- Turns the cutter at up to 6,000 rpm and 105 N m; taper runout 0.01 at most. 200 a year.
- Datum: x back from the housing face; nose face at −60.
- Nose: BT50 holder, 101.8 long; cutters centring on 128.57 (0/−0.013); four M10 on 110, 60° from the keys.
- Two drive keys, 25.4 wide, sunk 12.5, centred 50.5 from the axis; M12 screws reach 17.5 deeper.
- Front cap bores: 129.5 from −30 to −14, then 93 to −7. Rear cap bore: 67, 430 to 440.
- Seal ring and bearings, 80 bore, −6 to 94, then a nut to 116. Bearings, 70 bore, 364 to 404, then a nut to 426.
- Pulley: 60 bore, 443 to 503; key 18 × 11 × 50; M60 × 2 nut with 8 wide tab, to 516.
- Drawbar: 24 thick, 35.9 collar from 460 to 468, slides back 45, pulls 20 kN through a 2 thick washer; a spanner holds the tail.
- At the nose: 3 kN across, 5 kN back. From the belt: 1.5 kN across, at 472.

Runout governs, so taper and journals are ground in one holding on a tempered 42CrMo4 bar, hardened from the nose to the rear journal except on the front thread. Reliefs at the shoulders let the wheel run out.

A 92 collar gives the seal ring its shoulder. The relief behind it is 79 across over a 54 taper, and 3 kN bends it to only about 4 MPa. The taper is 103 long and the bore behind it opens to 41, so the holder never bottoms.

Both bearing nuts run on 2 mm pitch threads, M80 and M70. Between the bearings the shank is 77, which leaves a shoulder for the 70 journal.

The tail holds a 36 well for the drawbar's collar, with a circlip groove 45 behind it. Under the keyway 5 mm of wall remains; counting only a 46/36 tube, 105 N m gives 9 MPa in shear, and the belt's 1.5 kN, 25 behind the keyway's front end, gives 6 MPa in bending. The last 12 mm carries flats 50 across. A shallow groove in the nose, ahead of the cap, throws off coolant.

The model, in CadQuery:

```python
"""Spindle. Its z is the brief's x: back from the housing face."""

from math import cos, radians, sin
import cadquery as cq

FRONT_BORE = 80
FRONT_W = 22
REAR_BORE = 70
REAR_W = 20
SPACER_W, SPIGOT_L, REAR_X = 20, 8, 364
SPACER_X = SPIGOT_L + 2 * FRONT_W  # a tandem pair, spacers, one opposed; the rear pair stands back to back and slides
FRONT_END = SPACER_X + SPACER_W + FRONT_W
REAR_END = REAR_X + 2 * REAR_W
SLIDE = 0.02
NOSE_D, NOSE_X, NOSE_BACK, DRIP_X = 128.57, -60, -15, -40
GAUGE_D, TAPER = 69.85, 7 / 24
FACE_PCD, FACE_THREAD, FACE_ANGLES = 110, 10, (30, 150, 210, 330)
TAPER_L, THROAT_D, THROAT_L, FACE_DEPTH = 103, 41, 140, 20
COLLAR_D, COLLAR_X, SHANK_D, LAND_D, THROUGH_D = 92, -6, 77, 66, 25
TIP_D, TAIL_END = 57, 528
TAIL_D = 60
TAIL_X = 443
TAIL_THREAD_X = 504
TAB_W, TAB_DEPTH = 8, 3  # slot for the pulley nut's MB12 tab washer
FLATS_AF, FLATS_L = 50, 12  # behind the nut, a spanner holds the spindle against the drawbar's key
KEY_W, KEY_H, KEY_L, KEY_DEPTH, KEY_X, KEY_TIGHT = 18, 11, 50, 7, 472, 0.03  # DIN 6885 A in a P9 keyway
DOG_W = 25.4
DOG_H = 25
DOG_R = 50.5
DOG_CHAMFER = 0.8
DOG_THREAD = 12
DOG_DEPTH = 21
DOG_SEAT = NOSE_X + DOG_H / 2
NUT_W = 22
FLOAT = 45  # the bar slides back clear of a holder that is pushed home on taper and keys, and unscrews without loading the circlip
WELL_D = 36
WELL_X = 458
WASHER_T = 2
FLANGE_T = 8
CLIP_D = 38
CLIP_GROOVE = 1.6
FLANGE_X = WELL_X + WASHER_T
CLIP_X = FLANGE_X + FLANGE_T + FLOAT
PITCH = {6: 1, 8: 1.25, 10: 1.5, 12: 1.75, 24: 3}  # ISO coarse threads
TAP_DRILL = {6: 5, 8: 6.8, 10: 8.5, 12: 10.2}
FACE_HOLES = [(FACE_PCD / 2 * cos(radians(a)), FACE_PCD / 2 * sin(radians(a)), NOSE_X) for a in FACE_ANGLES]
DOG_HOLES = [(0, side * DOG_R, DOG_SEAT) for side in (-1, 1)]


def turned(corners):
    """A solid about Z from its (diameter, z) corners."""
    profile = cq.Workplane("XZ").polyline([(d / 2, z) for d, z in corners]).close()
    return profile.revolve(360, (0, 0, 0), (0, 1, 0))


def drill_depth(d, depth):
    return depth + 3 * PITCH[d]


def tapped(d, depth):
    """A blind tapped hole along +Z, with the tap drill's end below it."""
    core, floor = TAP_DRILL[d], drill_depth(d, depth)
    return turned([(0, 0), (d, 0), (d, depth), (core, depth), (core, floor), (0, floor + 0.3 * core)])


def undercut(d, z):
    """Grinding relief behind a shoulder."""
    return [(d, z), (d - 1, z + 0.5), (d - 1, z + 1.5), (d, z + 3)]


def fine_thread(d, start, end):
    """A fine thread from its relief to its chamfered end."""
    return [(d, start - 6), (d - 3, start - 4.5), (d - 3, start - 1.5), (d, start), (d, end - 1.5), (d - 3, end)]


FRONT_THREAD = (FRONT_BORE, FRONT_END + 4, FRONT_END + NUT_W + 2)
REAR_THREAD = (REAR_BORE, REAR_END + 4, REAR_END + NUT_W + 2)
TAIL_THREAD = (TAIL_D, TAIL_THREAD_X, TAIL_END - FLATS_L)
SPINDLE_OUTSIDE = [
    (NOSE_D - 2, NOSE_X), (NOSE_D, NOSE_X + 1), (NOSE_D, DRIP_X - 1), (NOSE_D - 2, DRIP_X), (NOSE_D, DRIP_X + 1),
    (NOSE_D, NOSE_BACK - 1), (NOSE_D - 2, NOSE_BACK), (COLLAR_D + 1, NOSE_BACK), (COLLAR_D, NOSE_BACK + 0.5), (COLLAR_D, COLLAR_X),
    *undercut(FRONT_BORE, COLLAR_X), *fine_thread(*FRONT_THREAD), (SHANK_D, REAR_X),
    *undercut(REAR_BORE, REAR_X), *fine_thread(*REAR_THREAD), (LAND_D, REAR_THREAD[2] + 0.5), (LAND_D, TAIL_X),
    *undercut(TAIL_D, TAIL_X), *fine_thread(*TAIL_THREAD), (TIP_D, TAIL_END - 0.5), (TIP_D - 1, TAIL_END)]
SOCKET = [(GAUGE_D, NOSE_X), (GAUGE_D - TAPER * TAPER_L, NOSE_X + TAPER_L), (THROAT_D, NOSE_X + TAPER_L),
          (THROAT_D, NOSE_X + THROAT_L), (THROUGH_D, NOSE_X + THROAT_L + 8)]
WELL = [(THROUGH_D, WELL_X), (WELL_D, WELL_X), (WELL_D, CLIP_X), (CLIP_D, CLIP_X), (CLIP_D, CLIP_X + CLIP_GROOVE),
        (WELL_D, CLIP_X + CLIP_GROOVE), (WELL_D, TAIL_END - 1), (WELL_D + 2, TAIL_END)]
KEYWAY = cq.Plane(origin=(KEY_DEPTH - TAIL_D / 2, 0, KEY_X), xDir=(0, 0, 1), normal=(-1, 0, 0))

spindle = turned(SPINDLE_OUTSIDE + WELL[::-1] + SOCKET[::-1])
dog_slot = (
    cq.Workplane("XY", origin=(0, 0, NOSE_X))
    .box(DOG_W + SLIDE, 2 * NOSE_D, DOG_H)
    .edges("|Y")
    .fillet(DOG_CHAMFER)
)
spindle = spindle.cut(dog_slot)
for place in DOG_HOLES:
    spindle = spindle.cut(tapped(DOG_THREAD, DOG_DEPTH).translate(place))
for place in FACE_HOLES:
    spindle = spindle.cut(tapped(FACE_THREAD, FACE_DEPTH).translate(place))
spindle = spindle.cut(cq.Workplane(KEYWAY).slot2D(KEY_L, KEY_W - KEY_TIGHT).extrude(KEY_H))

# Tab slot from the keyway through the thread, and spanner flats
tail = cq.Workplane("XY", origin=(0, 0, TAIL_END))
tab_slot = tail.center(-TAIL_D / 2, 0).rect(2 * TAB_DEPTH, TAB_W).extrude(KEY_X - TAIL_END)
flats = (
    cq.Workplane("XY", origin=(0, 0, TAIL_END))
    .pushPoints([(-FLATS_AF, 0), (FLATS_AF, 0)])
    .rect(FLATS_AF, TAIL_D)
    .extrude(-FLATS_L)
)
spindle = spindle.cut(tab_slot).cut(flats)

result = spindle
```
